In a robot joint, a thin tube runs back through the hollow motor shaft and shows a sensor how far the output has turned. This part fixes the tube to the reducer's output and must close the output's bore against grease. The output ring has a 10 mm bore. On its inner face lies the floor of a steel cup, 2 mm thick with a 10.2 mm hole. The tube's end is 5.46 mm in diameter and 8 mm long, and its shoulder must stop 16 mm behind the cup's floor. The fast-turning wave generator begins 17.5 mm behind that floor. The output turns at up to 60°/s, and the tube adds almost no load, but it must run true. Four are needed a year.

Running true matters most, so the part is turned, with its press spigot and the tube's bore on one axis. 6061 is enough, as the load is only a bush's friction.

The spigot is 10.02 mm in diameter and 8 mm long. It passes the cup's 2 mm floor and grips the ring's bore over the rest, with 0.02 mm of interference. A 0.5 mm chamfer leads it in. The body behind it is 14 mm in diameter, so its shoulder stops on the cup's floor.

The body is 16 mm long, which sets the tube's shoulder and leaves 1.5 mm to the wave generator. The tube's bore is 5.5 mm, for a thin film of adhesive, and 9 mm deep, so surplus adhesive has room. It ends blind, and the solid metal beyond it keeps the grease in.

The part in build123d (millimetres):

```python
"""Long tube hub. The rear of the cup's floor lies at z = 29, and +z runs toward the output."""

from collections import namedtuple
from build123d import *

DOWN = (0, 0, -1)
LEAD = 0.5  # lead-in chamfer of pilots and seats
PIN_GRIP = 0.02
Motor = namedtuple("Motor", "d bore shaft_d body_d collar_d brake_d lead_r torque brake_torque stator_grams rotor_grams brake_grams")
MOTOR_76 = Motor(76, 50, 38, 82, 94, 56, 31.5, 1.23, 1.3, 410, 100, 190)
Size = namedtuple("Size", "number flange_d flange_t nose_d face ring_d ring_t pilot_d mount_pcd mounts mount_m mount_l out_pcd outs out_m out_l web ratio grams motor")
SIZE_25 = Size(25, 104, 10, 84, 46, 63, 15, 72, 96, 10, 5, 25, 42, 8, 8, 20, 8, 160, 1100, MOTOR_76)
TUBE_SEAT_D = 5.5
TUBE_SEAT_Z = 13
TUBE_TOP_Z = 21
TUBE_HUB_D = 14
CENTRE_BORE = 10
CENTRE_L = 8
CUP_FLOOR_T = 2


def pattern(out, level, spots=((0, 0),)):
    """Seats on a face square to an axis, at that level; spots hold the other two of x, y, z."""
    axis = [abs(v) for v in out].index(1)
    return [Plane((*spot[:axis], level, *spot[axis:]), z_dir=out).location for spot in spots]


def turned(profile, seats=(Pos(),), mode=Mode.ADD):
    """A revolve of (diameter, z) points about each seat's z."""
    with BuildSketch(Plane.XZ) as section:
        with BuildLine():
            Polyline([(d / 2, z) for d, z in profile], close=True)
        make_face()
    solid = revolve(section.sketch, Axis.Z, mode=Mode.PRIVATE)
    with Locations(*seats):
        add(solid, mode=mode)


def hole(seats, d, depth, lead=0):
    mouth = [(d + 2 * lead, 0), (d, -lead)] if lead else [(d, 0)]
    turned([(0, 0), *mouth, (d, -depth), (0, -depth)], seats, Mode.SUBTRACT)


def cup_sizes(size):
    """The flexspline's pitch diameter (its size in tenths of an inch) and the level of its floor."""
    return round(size.number * 2.54), size.face - size.ring_t


size = SIZE_25

floor, spigot = cup_sizes(size)[1] - CUP_FLOOR_T, CENTRE_BORE + PIN_GRIP
with BuildPart() as hub:
    turned([(0, TUBE_SEAT_Z), (TUBE_HUB_D, TUBE_SEAT_Z), (TUBE_HUB_D, floor), (spigot, floor), (spigot, floor + CENTRE_L - LEAD), (spigot - 2 * LEAD, floor + CENTRE_L), (0, floor + CENTRE_L)])
    hole(pattern(DOWN, TUBE_SEAT_Z), TUBE_SEAT_D, TUBE_TOP_Z - TUBE_SEAT_Z + 1)

result = hub.part
```
